A guard under a tracked vehicle protects a drive, and a 12 mm thick upright rib braces it rearward. Design the piece that ties this rib to the chassis.

- Chassis side: the front of a welded cross beam, a steel box 160 deep, 80 high, with 10 mm walls and 20 mm outside corner radii. Datum: the beam's front face at mid-height.
- Rib side: flat against the piece's inboard face, with two M12 clearance holes 32 mm ahead of the datum, 18 mm above and below it. The rib ends 12 mm short of the beam.
- The screws go in from the rib's side; nobody can reach behind.
- Load: 26 kN rearward through the rib when the guard hits a stone.
- The guard comes off for service, in mud; the piece stays on the vehicle.
- 200 a year.

With no access behind, the threads must be in the piece itself. It is a small S355 plate, 50 x 72 x 15 mm, laser-cut, drilled, tapped M12 right through and tumbled, then welded edge-on to the beam.

The thickness follows from the offset between rib and lug: 6 + 7.5 = 13.5 mm. Counting only the 40 mm flat of the beam's front, 26 kN gives 43 MPa direct and 234 MPa in bending, 277 together. A 12 mm plate would reach about 380, above the steel's 355 MPa yield.

The 50 mm length and 72 mm height leave 18 mm, 1.5 screw diameters, from each thread's centre to the free edges. The two front corners are rounded to 15 mm; the rear ones stay square for the weld.

The part in CadQuery (millimetres):

```python
"""Guard lug. X points to the vehicle's rear and Y up; the datum, the beam's front face at mid-height, lies at X 470, Y 305."""

import cadquery as cq

CARRIER_YS = (1000, 1330)
BELLY_Z = 255
BEAM = (160, 80)
BEAM_Z = BELLY_Z + 50
BEAM_YS = (550, *CARRIER_YS)
GUARD_LUG = (50, 72, 15)
GUARD_LUG_SCREWS = (32, 36)
SIDES = (1, -1)


BEAM_FRONT = BEAM_YS[0] - BEAM[0] / 2


def guard_lug_screws():
    return [(BEAM_FRONT - GUARD_LUG_SCREWS[0], BEAM_Z + way * GUARD_LUG_SCREWS[1] / 2) for way in SIDES]


l, h, t = GUARD_LUG
result = (
    cq.Workplane("XY", origin=(BEAM_FRONT - l, BEAM_Z - h / 2, 0))
    .box(l, h, t, centered=False)
    .edges("|Z and <X")
    .fillet(15)
    .faces(">Z")
    .workplane(origin=(0, 0, 0))
    .pushPoints(guard_lug_screws())
    .hole(12)
)
```
